A standard servo nods the head of a greeting robot from behind its screen. This part fixes the servo to the head's back plate.

- Plate: flat, with two M3 studs one above the other, 58 mm apart. Datum: the lower stud and the plate's rear face.
- Servo: case 40.4 x 20 mm, long side upright; ear holes 49.5 x 10 mm. Its case is centred 28.9 mm above the lower stud and 15 mm behind the plate. Its ears seat on a plane 12.7 mm outboard of the studs, facing outboard, and the case reaches 27 mm inboard of it.
- Load: the crank pushes up or down with 55 N, 28 mm outboard of that plane.
- The linkage moves from 12 mm outboard of the plane.
- 2,000 a year, indoors.

The servo's ears stand square to the plate, so the bracket is an angle: one fold in 2 mm DC01 steel, laser-cut and zinc-plated. The foot lies on the plate with two 3.4 mm holes for the studs. The web rises 26 mm, with its outer face on the ears' plane.

A slot 41 mm long cuts right through the web, so the servo slides in and its case passes inboard. Two tabs remain, each about 14.5 mm wide, with two 3.2 mm holes for the ears.

The crank's 55 N on a 28 mm lever tries to twist the servo off its seat. Across the ears this is 1,540 / 49.5 = 31 N on each tab. Thirteen millimetres from the fold it bends a tab with about 400 N mm, or 42 MPa, so 2 mm needs no gusset.

The model, in CadQuery:

```python
"""Servo bracket. The servo lies in a fork of its web.

Origin in the middle of the head's tilt axis: x points outboard, y up and z toward the screen.
The lower stud stands at x = 67, y = 13, and the plate's rear face lies at z = 11.
"""

import cadquery as cq

SCREW_HOLE_D = 3.2
SHEET = 2
FACE_W = 19
PANEL_T = 1.5
DISPLAY = (228.6, 143, 4.5)
BED_T = 0.5
PLATE_T = 1.5
PLATE_EAR_X = 110
BUSH_FLANGE_T = 1.5
BUSH_L = 6.5
END_FLOAT = 0.2
LEVER_L = 22
CRANK_L = 18
LINK_L = 52
SAVER_TOP = 25
SERVO_STUDS = [(67, 13), (67, 71)]
CARRIER_W = FACE_W - PANEL_T
PLATE_FRONT = CARRIER_W - DISPLAY[2] - BED_T
PLATE_BACK = PLATE_FRONT - PLATE_T
COLLAR_X = PLATE_EAR_X + BUSH_FLANGE_T + END_FLOAT
SHOULDER_X = COLLAR_X - BUSH_L - 2.5 * END_FLOAT
SERVO_X, SERVO_W = SHOULDER_X - SAVER_TOP, CRANK_L - LEVER_L
SIDES = (1, -1)


def servo_ears():
    """The servo's four ear holes, along and across its case."""
    return [(SERVO_AXIS - SERVO_L / 2 + sx * SERVO_HOLES[0] / 2, sy * SERVO_HOLES[1] / 2) for sx in SIDES for sy in SIDES]


SERVO_L = 40.4
SERVO_WIDE = 20
SERVO_HOLES = (49.5, 10)
SERVO_AXIS = 10.1

low, high = SERVO_STUDS[0][1] - 6, SERVO_STUDS[1][1] + 6
left, bottom = SERVO_STUDS[0][0] - 7, SERVO_W - SERVO_WIDE / 2 - 1

# The bent strip, with an inner radius of one thickness
bracket = (
    cq.Workplane("XZ", origin=(0, low, 0))
    .moveTo(left, PLATE_BACK)
    .lineTo(SERVO_X - 2 * SHEET, PLATE_BACK)
    .tangentArcPoint((2 * SHEET, -2 * SHEET))
    .lineTo(SERVO_X, bottom)
    .lineTo(SERVO_X - SHEET, bottom)
    .lineTo(SERVO_X - SHEET, PLATE_BACK - 2 * SHEET)
    .tangentArcPoint((-SHEET, SHEET))
    .lineTo(left, PLATE_BACK - SHEET)
    .close()
    .extrude(-(high - low))
    .edges("(|X and <Z) or (|Z and <X)")
    .fillet(4)
)

# The fork's opening for the servo's case
opening = (
    cq.Workplane("XY", origin=(SERVO_X, LINK_L + SERVO_AXIS - SERVO_L / 2, PLATE_BACK))
    .rect(7 * SHEET, SERVO_L + 0.6)
    .extrude(-2 * SERVO_WIDE)
    .edges("|Z")
    .fillet(1)
)

result = (
    bracket.cut(opening)
    .copyWorkplane(cq.Workplane("YZ", origin=(SERVO_X, LINK_L, SERVO_W)))
    .pushPoints(servo_ears())
    .hole(SCREW_HOLE_D, SHEET)
    .copyWorkplane(cq.Workplane("XY", origin=(0, 0, PLATE_BACK)))
    .pushPoints(SERVO_STUDS)
    .hole(3.4, SHEET)
)
```
